Design the front plate of an engine mount for a pusher aircraft, twelve a year. From the crankshaft's axis, y to the side and z up, the plate is held at four studs at y ±80, z ±80. On each stud it lies between two rubber rings, 36 mm in diameter, whose 18 mm spigots enter it. Four steel tubes, 18 mm outside, run aft from y ±78, z ±48 to the engine, and a 2 mm steel shelf meets the plate at z 90 to 92, y -20 to 24. At 3.8 g with full thrust each stud loads its corner with about 600 N along its axis. It is warm and oily there, and the engine shakes.

Tubes and shelf are steel and have to become one piece with the plate, so it is S235, which welds without trouble. All features are flat, so the laser cuts them.

Each corner is a short cantilever from tube to stud. From the tube's edge to the stud is 23 mm: 600 N x 23 mm = 13.8 N·m. The upright is 32 mm wide and 5 mm thick, 133 mm³, so it sees 104 MPa, under half the yield.

Round each 18 mm hole a disc of 38 mm gives the rubber ring full support and leaves 10 mm of steel all round. The middle carries nothing, and a window of 128 x 160 mm saves 0.8 kg. The strip above it is 14 mm high, enough to take the shelf's edge. A 5 mm hole ahead of each tube lets hot gas out while the tube is welded shut at both ends.

The part in build123d (millimetres):

```python
"""Mount foot, drawn flat round the crankshaft's axis: x here is the brief's y, to the side, and y is its z, up."""

from build123d import *

MOUNT_SQUARE = 160
MOUNT_T = 5
TUBE_Y = 78
TUBE_Z = (48, 26)
ISOLATOR = (36, 17, 18)


def grid(dx, dy, x=0, y=0):
    return [(x + i * dx / 2, y + j * dy / 2) for i in (-1, 1) for j in (-1, 1)]


def holes(d, spots):
    """Round holes in the sketch that is open."""
    with Locations(*spots):
        Circle(d / 2, mode=Mode.SUBTRACT)


corners = grid(MOUNT_SQUARE, MOUNT_SQUARE)
with BuildPart() as foot:
    with BuildSketch():
        RectangleRounded(MOUNT_SQUARE + ISOLATOR[0] - 4, MOUNT_SQUARE + 28, 20)
        RectangleRounded(MOUNT_SQUARE - ISOLATOR[0] + 4, MOUNT_SQUARE, 8, mode=Mode.SUBTRACT)
        with Locations(*corners):
            Circle(ISOLATOR[0] / 2 + 1)
        holes(ISOLATOR[2], corners)
        holes(5, grid(2 * TUBE_Y, 2 * TUBE_Z[0]))
    extrude(amount=MOUNT_T / 2, both=True)

result = foot.part
```
